An antenna dome has to sit on the left of a vehicle's curved plastic nose roof. Design what goes between them.

The dome has a flat base of 150 mm diameter, weighs 400 g, and sends two 4 mm leads down through its middle. The origin is the 10 mm lead hole in the roof, with z square to the skin there. At this spot the roof slopes about 20° forward. It is curved in both directions, and under the dome's rim it has fallen up to about 1.5 mm below the tangent plane, unevenly round the circle. Use the skin's surface data. The dome may lean with the roof.

Rain must not get under the dome, and nothing besides the lead hole may pierce the roof. Temperatures are -20 to 45 °C. 50 vehicles a year, one each.

One side has to be flat and the other has to match a surface that curves both ways. It could be milled from plate that lies on its flat side, but each of the 50 pieces a year would need a slow pass with a ball cutter, so I print it in PA12, which takes the surface straight from the data. It is painted with the roof's colour.

The plinth is a disc of 150 mm diameter, the same as the dome, so no ledge collects water. Its top is flat and lies 5 mm above the skin at the middle. The underside is the roof's surface moved out by 0.15 mm for the adhesive, so the rim becomes up to about 1.5 mm deeper where the roof falls away.

The underside fits at one angle only: a quarter turn out, the disc rests on two opposite points of its rim and stands up to about 1.6 mm off the roof between them, too far for the adhesive line to seal. So the flat top has an arrow toward the vehicle's front (-x in the program) and an "L", both 0.5 mm deep. They stay at least 15 mm clear of the rim and the bore, so the adhesive seals all round them, and the dome covers them.

A 10 mm bore continues the roof's hole. The two leads need 8 mm side by side.

There are no screws. The disc is bonded to the roof and the dome to the disc, each over its whole face, which also seals the leads.

CAD program (CadQuery, mm):

```python
"""Left plinth."""

import math
import cadquery as cq

BOND = 0.15  # adhesive line

NOSE_ROWS = [(860, 1020, 0, 778, 4), (1020, 1020, 0, 778, 4), (1200, 1020, 0, 778, 4), (1440, 1000, 125, 762, 4.2), (1555, 865, 250, 758, 4.6), (1610, 620, 310, 690, 5), (1710, 330, 240, 668, 5)]
ANTENNA_X, ANTENNA_Y, ANTENNA_D, PLINTH_H = 495, 480, 150, 5


def blend(rows, t):
    while len(rows) > 1:
        rows = [[a + (b - a) * t for a, b in zip(p, q)] for p, q in zip(rows, rows[1:])]
    return rows[0]


def nose_point(turn, t):
    """turn: round the plan, -90 on the right to 90 on the left; t: up the nose, which is upright below 0."""
    z, front, back, half, n = blend(NOSE_ROWS, max(t, 0))
    c, s = math.cos(math.radians(turn)), math.sin(math.radians(turn))
    r = (abs(c) ** n + abs(s) ** n) ** (-1 / n)
    return cq.Vector(back + (front - back) * c * r, half * s * r, z + 960 * min(t, 0))


def nose_normal(turn, t):
    return (nose_point(turn + 0.01, t) - nose_point(turn - 0.01, t)).cross(nose_point(turn, t + 1e-4) - nose_point(turn, t - 1e-4)).normalized()


def nose_body(out=0.0):
    """All that lies inside the nose's skin, moved out by so much."""
    rings = []
    for level in (k / 20 for k in range(-7, 21)):
        z, points = nose_point(0, level).z, []
        for turn in range(-90, 91, 5):
            t = level
            for _ in range(4):
                p = nose_point(turn, t) + nose_normal(turn, t) * out
                t += (z - p.z) * 1e-3 / (nose_point(turn, t + 1e-3).z - nose_point(turn, t).z)
            points.append(cq.Vector(p.x, p.y, z))
        rings.append(
            cq.Wire.assembleEdges(
                [
                    cq.Edge.makeSpline(points, parameters=list(range(len(points)))),
                    cq.Edge.makeLine(points[-1], points[0]),
                ]
            )
        )
    return cq.Solid.makeLoft(rings)


def on_nose(x, y):
    """Where a line from above meets the nose, with z along the skin's normal."""
    body = nose_body()
    line = cq.Edge.makeLine(cq.Vector(x, y, 2000), cq.Vector(x, y, 1000))
    point = max((v.Center() for v in line.intersect(body).Vertices()), key=lambda p: p.z)
    skin = max(body.Faces(), key=lambda f: f.Area())
    normal = skin.normalAt(point).normalized()
    if normal.z < 0:
        normal = -normal
    return cq.Plane(origin=point, xDir=cq.Vector(1, 0, 0) - normal * normal.x, normal=normal)


def make_right_plinth():
    """Levels an antenna's seat on the roof."""
    place = cq.Location(on_nose(ANTENNA_X, -ANTENNA_Y))
    return (
        cq.Workplane("XY", origin=(0, 0, -14))
        .circle(ANTENNA_D / 2)
        .circle(5)
        .extrude(14 + PLINTH_H)
        .cut(cq.Workplane(obj=nose_body(BOND).moved(place.inverse)))
    )


MARK_DEPTH = 0.5
ARROW = [(-60, 0), (-45, -10), (-45, -3), (-20, -3), (-20, 3), (-45, 3), (-45, 10)]  # toward the vehicle's front
LETTER = [(20, -8), (45, -8), (45, 8), (40, 8), (40, -3), (20, -3)]  # an L, upright when the arrow points up

piece = make_right_plinth()

result = piece.mirror("YZ")
for mark in (ARROW, LETTER):  # cut after mirroring, so that the L reads right
    result = result.cut(
        cq.Workplane("XY", origin=(0, 0, PLINTH_H - MARK_DEPTH)).polyline(mark).close().extrude(PLINTH_H)
    )
```
